Two short gear shafts cross the tilting head of a robot's wrist, each in two ball bearings of 17 × 35 × 10 mm that this piece holds, at 3,930 rpm and under up to 3 kN. Inward from the housing's face, which has a 50 mm bore and four M5 threads on a 61 mm circle at 45°, the bearings lie from −5 to 5 mm and from 28 to 38 mm. At one of the two places the bore is only 12 mm deep, and the piece's outside there also carries a lip seal (50 mm bore, 15 to 22 mm in) and a ball bearing (50 mm bore, 22 to 38 mm in) on which the head tilts, with 13.3 kN at peak. A gear turns 6 mm above the outer bearing's face; 800 pieces a year.

Both places get the same piece, so the harder one sizes it. There it sticks out of a 12 mm deep seat as a stub axle, with 13.3 kN acting 18 mm beyond the seat's end. A C45 sleeve of 50 mm outside and 31 mm bore sees 13,300 × 18 / 10,460 = 23 MPa from that.

The outside is a plain 50 mm cylinder, so housing, lip seal and ball bearing all fit it without a step. Inside, a 35 mm seat, 10 mm deep, at each end takes a bearing. The 23 mm land between them gives both outer rings a shoulder.

The flange is 72 mm across and 5 mm thick, level with the outer bearing. The M5 heads on it stand 5 mm high and so pass under the gear by 1 mm. All of it is turned, both seats are bored, and the four screw holes are drilled in a jig. The outside is then plunge-ground, as the spiral that turning leaves can carry grease past the seal's lip. It stays bare, since it lies in grease, but for 3 mm between the housing and the lip seal. These are open to the air and can rust beside the lip, so that gap must be packed with water-resistant grease at assembly and at every service.

The part in FreeCAD (millimetres):

```python
"""Cartridge. z runs inward from the flange's outer face, which lies 5 mm outside the housing's face."""

import math
import FreeCAD as App
import Part
from FreeCAD import Vector

CENTRE = (0, 0)
CLEAR = {3: 3.4, 4: 4.5, 5: 5.5, 6: 6.6, 8: 9, 10: 11, 12: 13.5, 16: 17.5, 20: 22}
PUSH = 0.01


def push_seat(d):
    """Radius of an H6 seat for an outer ring whose inner ring is the pressed one."""
    return (d + PUSH) / 2


def ring(radius, angles, about=CENTRE):
    return [(about[0] + radius * math.cos(math.radians(a)), about[1] + radius * math.sin(math.radians(a))) for a in angles]


def evenly(count, first=0):
    return [first + 360 * k / count for k in range(count)]


def clear(at, size, top, depth):
    return [Part.makeCylinder(CLEAR[size] / 2, depth + 0.5, Vector(x, y, top - 0.5)) for x, y in at]


CARTRIDGE_SCREWS, CARTRIDGE_FLANGE = ring(30.5, evenly(4, 45)), 5
CARTRIDGE = [(push_seat(35), 0, 0.5), (36, 0, 0.5), (36, CARTRIDGE_FLANGE, 0.5), (25, CARTRIDGE_FLANGE), (25, 43, 1), (push_seat(35), 43, 0.5), (push_seat(35), 33), (15.5, 33), (15.5, 10), (push_seat(35), 10)]


def chamfered(corners):
    """The corners of a turned profile, with their chamfers drawn out."""
    out = []
    for before, (r, z, *size), after in zip(corners[-1:] + corners, corners, corners[1:] + corners):
        out += [(r + size[0] * (p[0] - r) / math.dist(p[:2], (r, z)), z + size[0] * (p[1] - z) / math.dist(p[:2], (r, z))) for p in (before, after)] if size else [(r, z)]
    return out


def section(profile):
    points = [Vector(r, 0, z) for r, z in chamfered(profile)]
    return Part.Face(Part.makePolygon(points + points[:1]))


CARTRIDGE_HOLES = clear(CARTRIDGE_SCREWS, 5, 0, CARTRIDGE_FLANGE + 1)

cartridge = section(CARTRIDGE).revolve(Vector(0, 0, 0), Vector(0, 0, 1), 360)
cartridge = cartridge.cut(CARTRIDGE_HOLES)

result = cartridge
Part.show(result)
```
